An electric cylinder's motor sits above its screw and drives it by belt. This part joins the two and encloses the belt. Heights are from the screw's axis, depths rearward from the cylinder's end face.

- Cylinder: 88 mm square; four M8 on a 100 mm circle at 45°.
- Bearing carrier, flush with that face: spigot 41.96 × 4 mm, six M6 on a 55 mm circle, two of them level with the axis, 4 mm dowel at height 27.5. It pushes and pulls with 10 kN.
- Motor plate: 106 mm octagon centred at height 101, seats at depth 8; axis at 110, adjustable ±1 mm. Spigot 59.92 × 3 mm; four M6 at ±39 across, heights 83.5 and 136.5; splash-proof joint.
- Adjuster: 9.96 mm shaft at height 60, collar 14 × 1.5 mm.
- Pulleys: 57 mm across, from depth 12 rearward.
- Cover: seam at depth 38.6; M4 screws at (±21, −39), (±39, 22), (±47.5, 101), (±24, 148.5).
- 3,000 a year.

A deep box with bosses and two seats suits die casting at 3,000 a year, in A380. Walls are 4 mm, thinning to 1.9 mm beside the M8 heads, and drafted. Both seats and their pilots are milled in one set-up, which keeps the two shafts parallel.

The 10 kN passes through the floor from the carrier to the M8 screws. The floor is 12 mm thick round the heads of those screws, 6.5 mm in the well between them and 6 mm under the heads. Screw heads are sunk to 6 mm from the cylinder's face, so low heads stay below the pulley. The thin floor should be load tested.

Behind the motor plate the floor is 4 mm. The spigot's hole is 60 mm wide and 62 mm high, and the four screw slots are 2 mm longer than wide: this gives 1 mm of adjustment each way. An eight-sided groove round the seat takes an O-ring that seals at any setting.

The cover's screws have their own bosses, tapped 9 mm deep.

The model, in FreeCAD:

```python
"""Belt housing.

y is the height above the screw's axis. z = 0 is the cylinder's end face and z runs forward, so depths are negative.
"""

import FreeCAD as App
import Part
from FreeCAD import Vector
from math import acos, atan2, copysign, cos, hypot, pi, radians, sin, sqrt, tan


def polar(radius, angle):
    return radius * cos(radians(angle)), radius * sin(radians(angle))


def circle_of(diameter, count, start=0):
    return [polar(diameter / 2, start + 360 * k / count) for k in range(count)]


def both_sides(*points):
    return [(side * x, y) for x, y in points for side in (1, -1)]


CENTRES = 110  # screw to motor
PITCH = {2.5: 0.45, 3: 0.5, 4: 0.7, 5: 0.8, 6: 1, 8: 1.25}
TAP_DRILL = {2.5: 2.05, 3: 2.5, 4: 3.3, 5: 4.2, 6: 5, 8: 6.8}
CLEARANCE = {2.5: 2.9, 3: 3.4, 4: 4.5, 5: 5.5, 6: 6.6, 8: 9}
CAP_HEAD = {2.5: (4.5, 2), 3: (5.5, 2.5), 4: (7, 3), 5: (8.5, 4), 6: (10, 5), 8: (13, 6)}  # ISO 4762: head, key
DOWEL_PLAY = 0.2
EDGE, LEAD_IN = 0.5, 1  # chamfers
DRAFT = 1
SAVER_DRAFT = 3
STOCK = 0.5
CAST_R = 0.8
GASKET = 0.4
BOLT_CIRCLE = 100  # corner screws of cylinder and motor
CORNERS = circle_of(BOLT_CIRCLE, 4, 45)
WIDTH = 88
CORNER_R = 7
CARRIER_PILOT_D = 42
CARRIER_CIRCLE = 55
CARRIER_DOWEL_D = 4
CARRIER_SCREWS, CARRIER_DOWEL = circle_of(CARRIER_CIRCLE, 6), (0, CARRIER_CIRCLE / 2)
CASE_HALF, CASE_R, CASE_DEPTH, NECK_L, NECK_TOP = 45, 8, 44, 8, 47
HEAD_Y, HEAD_HALF, HEAD_CLIP, HEAD_R = 101, 53, 15.5, 3
COVER_T = 5  # the cover's thickness
RIM_AT = -CASE_DEPTH + COVER_T + GASKET
CASE_WALL, CASE_FLOOR_AT, CASE_WELL_AT, HEADS_AT = 4, -12, -6.5, -6  # corner and carrier screws are sunk to HEADS_AT, below the belt
HEAD_ROOM_R, CASE_WELL, COVER_BOSS_R, COVER_THREAD_L = 7.5, (77, 80, 1.5), 4, 9
COVER_SCREWS = both_sides((21, -39), (39, 22), (47.5, HEAD_Y), (24, 148.5))
CASE_SAVER_D = 5.5  # cored behind the lower cover screws
SEAT_GLAND = (2, 1.15)
SEAT_INSET = 2.6
SEAT_CORNER_R = 5
ADJUST = 1  # belt tensioning, each way
ECCENTRIC_Y = 60
ECCENTRIC_D = 10
ECCENTRIC_COLLAR = (14, 1.5)
SPIGOT_D = 60
PLATE_SCREWS = both_sides((39, 26.5), (39, -26.5))
CENTRE = ((0, 0),)


def bore(diameter, z0, z1, at=CENTRE):
    return [Part.makeCylinder(diameter / 2, z1 - z0, Vector(x, y, z0)) for x, y in at]


def drill_depth(size, thread):
    return thread + 3 * PITCH[size]


def outline(arcs, z, inset=0):
    """The closed wire at height z that runs counterclockwise over arcs (x, y, radius) and their common tangents.

    Arcs that curve inward have a negative radius. The inset moves the whole line inward.
    """
    normals = []
    for (x0, y0, r0), (x1, y1, r1) in zip(arcs, arcs[1:] + arcs[:1]):
        lean = acos(round((r0 - r1) / hypot(x1 - x0, y1 - y0), 12))
        normals.append(atan2(y1 - y0, x1 - x0) - lean)
    bends = []
    for (x, y, r), start, end in zip(arcs, normals[-1:] + normals[:-1], normals):
        sweep = (end - start) % (2 * pi) if r > 0 else -((start - end) % (2 * pi))
        bends.append([Vector(x + (r - inset) * cos(a), y + (r - inset) * sin(a), z) for a in (start, start + sweep / 2, end)])
    edges = []
    for bend, following in zip(bends, bends[1:] + bends[:1]):
        edges.append(Part.Arc(*bend).toShape())
        if bend[2].distanceToPoint(following[0]) > 1e-6:
            edges.append(Part.LineSegment(bend[2], following[0]).toShape())
    return Part.Wire(edges)


def rounded(points, radii):
    """The arcs that round the corners of a counterclockwise polygon."""
    arcs = []
    for before, at, after, r in zip(points[-1:] + points[:-1], points, points[1:] + points[:1], radii):
        corner = Vector(at[0], at[1], 0)
        come = (corner - Vector(before[0], before[1], 0)).normalize()
        go = (Vector(after[0], after[1], 0) - corner).normalize()
        turn = come.cross(go).z
        centre = corner + (go - come) * (r / abs(turn))
        arcs.append((centre.x, centre.y, copysign(r, turn)))
    return arcs


def with_left(right):
    """Completes the right half of an outline, given from bottom to top."""
    return right + [(-p[0], *p[1:]) for p in right[::-1]]


def prism(wire, height):
    return Part.Face(wire).extrude(Vector(0, 0, height))


def round_end(body, z, radius):
    return body.makeFillet(radius, [e for e in body.Edges if abs(e.CenterOfMass.z - z) < 0.001])


def drafted(arcs, z0, z1, angle=DRAFT, end_r=0):
    """The outline at z0, narrowing toward z1, where its edge is rounded by end_r."""
    inset = abs(z1 - z0) * tan(radians(angle))
    body = Part.makeLoft([outline(arcs, z0), outline(arcs, z1, inset)], True, True)
    return round_end(body, z1, end_r) if end_r else body


def core(diameter, z0, z1, at, angle, end_r):
    """Cast cores of this diameter at z0, narrowing down to z1, with a fillet at their end."""
    root, end = diameter / 2, diameter / 2 - (z0 - z1) * tan(radians(angle))
    return [round_end(Part.makeCone(root, end, z0 - z1, Vector(x, y, z0), Vector(0, 0, -1)), z1, end_r) for x, y in at]


def slots(length, width, z0, z1, at):
    """Upright slots."""
    reach = (length - width) / 2
    return [prism(outline([(x, y - reach, width / 2), (x, y + reach, width / 2)], z0), z1 - z0) for x, y in at]


def case_outline(inset=0):
    """The belt housing's outline at its rim: a square foot under an eight-sided head."""
    half, head = CASE_HALF - inset, HEAD_HALF + STOCK - inset
    flat = head - HEAD_CLIP + inset * (2 - sqrt(2))
    right = [(half, -half), (half, HEAD_Y - flat - head + half), (head, HEAD_Y - flat), (head, HEAD_Y + flat), (flat, HEAD_Y + head)]
    foot_r = max(CASE_R - inset, HEAD_R)
    return rounded(with_left(right), [foot_r, *[HEAD_R] * 8, foot_r])


def side_blend(arc, wall, way):
    """Rounds the corner of an arc and the right wall, above the arc's centre (or below it, for way = -1)."""
    x, y, r = arc
    blend = -copysign(2 * CAST_R, r)
    return wall - blend, y + way * sqrt((r - blend) ** 2 - (wall - blend - x) ** 2), blend


def end_blend(arc, wall, way):
    """Rounds the corner of an arc and the top or bottom wall, right of the arc's centre (or left, for way = -1)."""
    x, y, r = arc
    blend = -copysign(2 * CAST_R, r)
    level = wall - copysign(1, wall) * blend
    return x + way * sqrt((r - blend) ** 2 - (level - y) ** 2), level, blend


def arc_blend(first, second):
    """Rounds the corner between two bosses, on the left of the way from the first to the second."""
    (x0, y0, r0), (x1, y1, r1) = first, second
    blend = 2 * CAST_R
    length = hypot(x1 - x0, y1 - y0)
    ux, uy = (x1 - x0) / length, (y1 - y0) / length
    along = (length ** 2 + (r0 - blend) ** 2 - (r1 - blend) ** 2) / (2 * length)
    aside = sqrt((r0 - blend) ** 2 - along ** 2)
    return x0 + along * ux - aside * uy, y0 + along * uy + aside * ux, blend


def belt_room():
    """The belt housing's hollow at its rim, with room for the corner screws and bosses for the cover's."""
    wall, head = CASE_HALF - CASE_WALL, HEAD_HALF + STOCK - CASE_WALL
    roof = HEAD_Y + head
    shoulder, head_low, head_high, head_top = case_outline(CASE_WALL)[1:5]
    foot, side, middle, top = [(x, y, -COVER_BOSS_R) for x, y in COVER_SCREWS[::2]]
    upper, lower = (*CORNERS[0], HEAD_ROOM_R), (*CORNERS[3], HEAD_ROOM_R)
    return with_left([
        end_blend(foot, -wall, -1), foot, end_blend(foot, -wall, 1),
        end_blend(lower, -wall, -1), lower, side_blend(lower, wall, 1),
        side_blend(side, wall, -1), side, side_blend(side, wall, 1),
        side_blend(upper, wall, -1), upper, side_blend(upper, wall, 1),
        shoulder, head_low,
        side_blend(middle, head, -1), middle, side_blend(middle, head, 1),
        head_high, head_top,
        end_blend(top, roof, 1), top, end_blend(top, roof, -1),
    ])


def belt_well():
    """The hollow behind the cylinder, between the bosses of the corner screws."""
    width, height, rise = CASE_WELL
    foot, side = [(x, y, -COVER_BOSS_R - LEAD_IN) for x, y in COVER_SCREWS[:4:2]]
    upper, lower = [(*CORNERS[k], -HEAD_ROOM_R - 2 * CAST_R) for k in (0, 3)]
    return with_left([
        end_blend(foot, rise - height / 2, -1), foot, arc_blend(foot, lower), lower,
        side_blend(lower, width / 2, 1), side_blend(side, width / 2, -1),
        side, arc_blend(side, upper), upper, end_blend(upper, rise + height / 2, -1),
    ])


def neck_section(half, top, radius, z):
    return outline(rounded([(half, -half), (half, top), (-half, top), (-half, -half)], [radius] * 4), z)


def belt_housing_casting():
    case = drafted(case_outline(), RIM_AT - STOCK, STOCK - NECK_L)
    shoulder = CASE_HALF - (STOCK - NECK_L - RIM_AT + STOCK) * tan(radians(DRAFT))
    end = (WIDTH - LEAD_IN) / 2
    neck = Part.makeLoft([
        neck_section(shoulder, NECK_TOP, CASE_R - CASE_HALF + shoulder, STOCK - NECK_L),
        neck_section(end, end, CORNER_R, STOCK),
    ], True, True)
    case = case.fuse(neck).removeSplitter()
    case = case.cut(drafted(belt_room(), RIM_AT - STOCK, CASE_FLOOR_AT, end_r=EDGE))
    case = case.cut(drafted(belt_well(), CASE_FLOOR_AT, CASE_WELL_AT, SAVER_DRAFT, CAST_R))
    return case.cut(core(CASE_SAVER_D, STOCK, CASE_FLOOR_AT - LEAD_IN, COVER_SCREWS[:4], SAVER_DRAFT, CAST_R))


def seat_seal_line():
    """The run of the O-ring under the motor plate."""
    half = HEAD_HALF - SEAT_INSET
    flat = half - HEAD_CLIP + SEAT_INSET * (2 - sqrt(2))
    right = [(flat, HEAD_Y - half), (half, HEAD_Y - flat), (half, HEAD_Y + flat), (flat, HEAD_Y + half)]
    return rounded(with_left(right), [SEAT_CORNER_R] * 8)


plate_screws = [(x, y + CENTRES) for x, y in PLATE_SCREWS]
(collar_d, collar_t), (gland_w, gland_depth) = ECCENTRIC_COLLAR, SEAT_GLAND

case = belt_housing_casting()
# the end face and the rim are machined
case = case.common(Part.makeBox(4 * HEAD_HALF, 4 * HEAD_HALF, -RIM_AT, Vector(-2 * HEAD_HALF, -HEAD_HALF, RIM_AT)))
case = case.cut(Part.makeBox(3 * HEAD_HALF, 3 * HEAD_HALF, NECK_L, Vector(-1.5 * HEAD_HALF, NECK_TOP, -NECK_L)))
case = case.cut(bore(CARRIER_PILOT_D, CASE_WELL_AT, 0))
case = case.cut(Part.makeCone(CARRIER_PILOT_D / 2, CARRIER_PILOT_D / 2 + EDGE, EDGE, Vector(0, 0, -EDGE)))
case = case.cut(bore(CLEARANCE[8], CASE_FLOOR_AT, 0, CORNERS))
case = case.cut(bore(CLEARANCE[6], CASE_WELL_AT, 0, CARRIER_SCREWS))
case = case.cut(bore(CAP_HEAD[8][0] + 1, CASE_FLOOR_AT, HEADS_AT, CORNERS))
case = case.cut(bore(CAP_HEAD[6][0] + 1, CASE_WELL_AT, HEADS_AT, CARRIER_SCREWS))
case = case.cut(bore(CARRIER_DOWEL_D + DOWEL_PLAY, CASE_WELL_AT, 0, [CARRIER_DOWEL]))
case = case.cut(slots(SPIGOT_D + 2 * ADJUST, SPIGOT_D, CASE_FLOOR_AT, -NECK_L, [(0, CENTRES)]))
case = case.cut(slots(CLEARANCE[6] + 2 * ADJUST, CLEARANCE[6], CASE_FLOOR_AT, -NECK_L, plate_screws))
case = case.cut(bore(ECCENTRIC_D, CASE_FLOOR_AT, -NECK_L, [(0, ECCENTRIC_Y)]))
case = case.cut(bore(collar_d + 1, -NECK_L - collar_t, -NECK_L, [(0, ECCENTRIC_Y)]))
gland_outside, gland_inside = [
    prism(outline(seat_seal_line(), -NECK_L - gland_depth, inset), gland_depth) for inset in (-gland_w / 2, gland_w / 2)
]
case = case.cut(gland_outside.cut(gland_inside))
# blind tapped holes for the cover
case = case.cut(bore(4, RIM_AT, RIM_AT + COVER_THREAD_L, COVER_SCREWS))
case = case.cut(bore(TAP_DRILL[4], RIM_AT, RIM_AT + drill_depth(4, COVER_THREAD_L), COVER_SCREWS))

result = case
Part.show(result)
```
